A nut has to slip easily over a ring that stands still. Design the thin sliding piece between them.

Where it sits: at the bottom of a 20 mm pocket in a nickel-plated brass nut, against the nut's flat flange, which has a 15 mm hole. On its other side lies the back of a plated brass thrust ring, 19.8 mm outside and 15 mm inside, with 0.2 mm chamfers on both edges. A cable with a soft sheath of up to 14.8 mm runs through the middle and must not be scratched.

The nut turns about three times under load, which can rise to 4.8 kN at full spanner torque, and only a few times in its life. Rainwater can reach the place. Each millimetre here lengthens the nut, so keep it thin. Order size is 20,000 a year.

Stainless strip gives a hard, smooth face against the nickel and doesn't rust. At 0.3 mm it adds next to nothing to the nut's length.

The outside is 19.8 mm, the same as the thrust ring, with 0.1 mm all round in the pocket. The hole is 16 mm, not 15, so its edge stays 0.5 mm behind the brass bores and can't reach the sheath even when the washer sits off centre.

Between the hole and the ring's outer chamfer about 95 mm² bear the load, so 4.8 kN gives some 50 MPa. That is low for both metals.

For 20,000 flat washers a year a compound die pays: it pierces and blanks in one stroke, which keeps hole and rim concentric. Tumbling takes off the burr, which would otherwise dig into the brass.

The model, in build123d:

```python
"""Skid washer."""

from build123d import *

THRUST_D = 19.8
WASHER_BORE, WASHER_T = 16, 0.3

with BuildPart() as washer:
    with BuildSketch():
        Circle(THRUST_D / 2)
        Circle(WASHER_BORE / 2, mode=Mode.SUBTRACT)
    extrude(amount=WASHER_T)

result = washer.part
```
